We need a wheel rim for a small skid-steered robot, 240 a year. Datum: the wheel's axis and the tyre's middle plane, outboard positive.

The tyre is a bought foam-filled one with a 2.2 inch bead. It wants a seat 56 mm across and 49 mm wide between lips 61 mm across; its beads are glued. Air must be able to leave and enter as the foam is squeezed.

The hub comes from inboard. Its 18 mm shoulder faces outboard at −14.5. From there a hexagon, 11.9 across flats, stands out 7.5 mm, followed by an M6 stud 12 mm long. A washer 17 × 3 and a lock nut 10 across flats hold the wheel at 3 N m, and a socket must reach the nut.

Loads are 75 N radial and 1 N m of drive torque. The wheel scrapes along kerbs, in wet and grit.

The tyre's middle lies 14.5 mm outboard of the hub's shoulder, so the rim is a deep dish with its web towards the inboard side. Nut and stud end inside the dish, clear of kerbs. Turning from 6061 bar in two set-ups suits a few hundred a year, with the hexagon broached and the surface polished.

The web is 8 mm thick and the hub's hexagon 7.5 mm long. The washer therefore clamps the web against the shoulder, not the end of the hexagon. The 12 mm hexagon opens in a 45° lead-in, 14.4 mm wide at its mouth, so the wheel finds the hub easily.

The dish is bored 49 mm, which leaves a 3.5 mm wall under the bead seat. The outer 9 mm opens to 53 mm, where the wall thins to 1.5 mm. Lips are 2 mm thick. Two 3 mm vents through the seat, 6 mm outboard of the middle, let the tyre breathe into the dish.

The part in CadQuery (millimetres):

```python
"""Rim."""

import math

import cadquery as cq

EDGE = 0.5  # lead-in chamfers
HULL_W = 202
WALL_Y = HULL_W / 2
HUB_L = 19.5
HUB_GAP = 1.5
HEX_AF = 12
HEX_MOUTH_D = 14.4
WHEEL_Y, RIM_W = 136.5, 53
LIP_D, LIP_T, BEAD_D = 61, 2, 56  # 2.2 in bead seat
MOUTH_D, MOUTH_L, DISH_D = 53, 9, 49
WEB_T, DISH_R = 8, 1
HUB_Y = WALL_Y + HUB_GAP
WEB_Z = HUB_Y + HUB_L - WHEEL_Y  # the web's inner face, from the wheel's middle
VENT_D, VENT_Z = 3, 6

half = RIM_W / 2


def disc(d, z, length):
    return cq.Workplane("XY", origin=(0, 0, z)).circle(d / 2).extrude(length)


rim = (
    disc(BEAD_D, -half, RIM_W)
    .union(disc(LIP_D, half - LIP_T, LIP_T))
    .union(disc(LIP_D, -half, LIP_T))
    .cut(disc(DISH_D, WEB_Z + WEB_T, RIM_W))
    .cut(disc(DISH_D, WEB_Z, -RIM_W))
    .cut(disc(MOUTH_D, half, -MOUTH_L))
)
rim = rim.edges(
    cq.selectors.BoxSelector((-1, -1, WEB_Z - 1), (1, 1, WEB_Z + WEB_T + 1))
).fillet(DISH_R)
rim = rim.faces("<Z or >Z").edges().chamfer(EDGE)

hex_hole = (
    cq.Workplane("XY")
    .polygon(6, HEX_AF / math.cos(math.pi / 6))
    .extrude(half, both=True)
)
hex_mouth = cq.Solid.makeCone(
    HEX_MOUTH_D / 2, 0, HEX_MOUTH_D / 2, pnt=cq.Vector(0, 0, WEB_Z)
)
# the tyre breathes through two vents
vents = (
    cq.Workplane("XZ")
    .center(0, VENT_Z)
    .circle(VENT_D / 2)
    .extrude(LIP_D, both=True)
)

result = rim.cut(hex_hole).cut(cq.Workplane(obj=hex_mouth)).cut(vents)
```
